We need the ring that keeps a small viewport's acrylic pane in its seat when no sea pressure does so. The pane is 110 mm across, with a 1 mm chamfer round its outer face, and lies in a round recess of 116.4 mm. Its face is 2.4 mm below the seat's face. A flat steel retaining ring with a 96 mm opening is screwed down metal to metal on the seat, so the gap over the pane is always 2.4 mm. An O-ring of 4 mm cord fills the space round the pane's edge and must not creep out. The acrylic swells and shrinks with water and temperature and must never touch the steel ring. Sea water, 100 m. Twelve a year.

The gap is fixed at 2.4 mm, so thickness is the main choice. I take 3 mm sheet: it is squeezed by 0.6 mm, a fifth, which holds the pane without play and leaves rubber to give when the acrylic swells.

The outside is 116.2 mm, 0.2 under the recess, so the gasket centres itself and lies over the O-ring's space. The inside is 96 mm, flush with the retaining ring's opening, so it takes nothing from the view. It bears on the pane's flat face over a band 6 mm wide.

NBR stands sea water and is sold as sheet. At twelve a year a laser cuts the rings straight from it, with no mould or knife to keep.

CAD program (CadQuery, mm):

```python
"""Port gasket."""

import cadquery as cq

FIT = 0.2
pane_r = 55
cord = 4
gasket = 3
clear_r = 48
SQUEEZED = 0.8  # what is left of a rubber seal's thickness when it is fitted

outer = 2 * (pane_r + SQUEEZED * cord) - FIT

result = cq.Workplane("XY").circle(outer / 2).circle(clear_r).extrude(gasket)
```
